- Supports the front of a simulator seat's cushion, under the driver's thighs.
- It joins two side tubes, each 20 mm wide, with centre lines 410 mm apart. Datum: their top face and front ends.
- The cushion reaches 184 mm ahead of those ends. Its surface there lies about 65 mm above the datum face, and at least 30 mm of foam must remain over the support.
- Nothing may hang below the datum face: a fixed arm passes underneath, and fingers need the gap when the seat rolls.
- Worst load: a driver getting out puts all 1,200 N on the front edge, in the middle or at one corner.
- It is covered by foam, indoors. We need five a year.

One bent tube makes both sides and the front edge, with no joint where the thighs press. It is a U of 20 x 30 x 2 rectangular tube in S235, standing 30 mm high. That keeps 35 mm for the foam, and the 20 mm width matches the side tubes for welding.

The legs are 190 mm long to the front bar's centre line. They lap the side tubes by 60 mm, which gives long welds, and carry the bar 130 mm ahead of them. With all 1,200 N over one leg the moment is 156 N m; the tube, with its rounded corners, has 1,340 mm³, so it sees 116 MPa. In the middle of the front bar 1,200 N gives at most 123 N m and 92 MPa.

Both corners are bent to a 60 mm centre-line radius, three times the tube's width in the plane of the bend. One radius means one set-up on the bender. The hoop is powder coated with the seat frame.

The model, in FreeCAD:

```python
"""Thigh hoop. x runs forward from the legs' rear ends, 60 mm behind the side tubes' front ends; z = 0 is the hoop's mid-height, 15 mm above their top face."""

import math

import FreeCAD as App
import Part
from FreeCAD import Vector

WALL = 2
FRAME_W = 20
FRAME_H = 30
FRAME_Y = 205
THIGH_L = 190
HOOP_R = 60
THIGH_PATH = [
    Vector(0, -FRAME_Y, 0),
    Vector(THIGH_L, -FRAME_Y, 0),
    Vector(THIGH_L, FRAME_Y, 0),
    Vector(0, FRAME_Y, 0),
]


def rounded_rectangle(w, h, r):
    x, y = w / 2, h / 2
    up = Vector(0, 0, 1)
    return Part.Face(Part.Wire([
        Part.makeCircle(r, Vector(x - r, y - r, 0), up, 0, 90),
        Part.makeLine(Vector(x - r, y, 0), Vector(r - x, y, 0)),
        Part.makeCircle(r, Vector(r - x, y - r, 0), up, 90, 180),
        Part.makeLine(Vector(-x, y - r, 0), Vector(-x, r - y, 0)),
        Part.makeCircle(r, Vector(r - x, r - y, 0), up, 180, 270),
        Part.makeLine(Vector(r - x, -y, 0), Vector(x - r, -y, 0)),
        Part.makeCircle(r, Vector(x - r, r - y, 0), up, 270, 360),
        Part.makeLine(Vector(x, r - y, 0), Vector(x, y - r, 0)),
    ]))


def box_section(w, h, wall=WALL):
    outer = rounded_rectangle(w, h, wall + 1)
    inner = rounded_rectangle(w - 2 * wall, h - 2 * wall, 1)
    return outer.cut(inner).Faces[0]


def bent(section, corners, radius):
    """A section swept along straights and bends of one radius."""
    start = corners[0]
    heading = (corners[1] - start).normalize()
    up = Vector(0, 0, 1)
    turn = App.Rotation(up.cross(heading), up, heading, "ZXY")
    face = section.transformed(App.Placement(start, turn).toMatrix())

    pieces = []
    for corner, after in zip(corners[1:], corners[2:]):
        next_heading = (after - corner).normalize()
        axis = heading.cross(next_heading).normalize()
        angle = heading.getAngle(next_heading)
        setback = radius * math.tan(angle / 2)

        run = corner - heading * setback - start
        pieces.append(face.extrude(run))
        face = face.translated(run)

        centre = start + run + axis.cross(heading) * radius
        pieces.append(face.revolve(centre, axis, math.degrees(angle)))
        face = face.rotated(centre, axis, math.degrees(angle))

        start = corner + next_heading * setback
        heading = next_heading
    pieces.append(face.extrude(corners[-1] - start))

    return pieces[0].multiFuse(pieces[1:]).removeSplitter()


def make_thigh_hoop():
    return bent(box_section(FRAME_W, FRAME_H), THIGH_PATH, HOOP_R)


result = make_thigh_hoop()
Part.show(result)
```
